Design the lower fixed ball race of a caster's swivel. It keeps the turning fork from tipping, and from dropping off when the chair is lifted. The datum is the top face of the fork's crown, on the swivel axis.

- The crown's underside is at -2 mm, with a ball track coined 0.5 mm deep into it; its hole is 18.5 mm across.
- Sixteen 4 mm balls run under the crown on a 22 mm circle, centres at -3.55 mm.
- Through the hole, this part must meet the upper race's flat underside at +1.3 mm.
- An 8 mm stem passes through both races and ends in an 11 mm head, 2.2 mm high, formed against this part from below. The forming tool needs room.
- The fork turns round it with an inner radius of 15.8 mm.
- The wheel's top is at -14 mm, 23 mm off the axis.
- Load: about 240 N downward on one side of the row.
- Greased, unsealed, indoors; 1,000,000 a year.

One pressing does three jobs: it reaches up through the crown, houses the rivet head and carries the balls. It is S235 strip, 1.5 mm thick, because the load is moderate and the centre has to be drawn deep. Carbonitriding then gives this plain steel a hard track, and blackening finishes it.

The raised centre is 17.9 mm across outside, 0.3 mm clear of the crown's hole all round. Inside it is 14.9 mm wide, so the forming tool has nearly 2 mm round the 11 mm head. The head ends at -2.4 mm, well inside the race's lowest point at -7.1 mm and out of the wheel's way.

The track is a half round of 2.05 mm radius, so its walls hold the balls from both sides. Its outer edge is at a radius of 14.55 mm, 1.25 mm inside the fork. The height from track to centre helps to set the swivel's play, so that is the dimension to control.

The part in OpenSCAD (millimetres):

```openscad
// Cup.

$fn = 96;

FORK_T = 2;
BALL_D = 4;
LOWER_R = 11;
TRACK_R = BALL_D / 2 + 0.05;  // room for coat and play
TRACK_DEPTH = 0.5;  // coined into each face of the crown; a track wraps its balls about 40 degrees to both sides of the load
UPPER_Z = TRACK_R - TRACK_DEPTH;
LOWER_Z = -FORK_T - UPPER_Z;
RACE_T = 1.5;  // strip of cap and cup
RACE_BEND_R = 1.5;  // its inner bend radius
CAP_GAP = 1.3;  // under the cap's rim and its centre; the cup meets it there, and their formed depths set the swivel's play
TAIL_D = 8;
HOLE_PLAY = 0.2;  // of the stem's tail in its hole

// Points of an arc about c, from angle a0 to a1.
function arc(c, r, a0, a1) =
    let (n = ceil($fn * abs(a1 - a0) / 360))
    [for (i = [0 : n]) let (a = a0 + (a1 - a0) * i / n) c + r * [cos(a), sin(a)]];

// Outline of the cup's strip: a raised centre that houses the rivet, and the track under the lower balls.
module cup_line() {
    hole = (TAIL_D + HOLE_PLAY) / 2;
    track = TRACK_R + RACE_T;
    bend_x = LOWER_R - track - RACE_BEND_R;
    bend_z = CAP_GAP - RACE_T - RACE_BEND_R;
    polygon(concat(
        [[hole, CAP_GAP]],
        arc([bend_x, bend_z], RACE_BEND_R + RACE_T, 90, 0),
        arc([LOWER_R, LOWER_Z], TRACK_R, 180, 360),
        arc([LOWER_R, LOWER_Z], track, 360, 180),
        arc([bend_x, bend_z], RACE_BEND_R, 0, 90),
        [[hole, CAP_GAP - RACE_T]]
    ));
}

module dish() {
    rotate_extrude() cup_line();
}

dish();
```
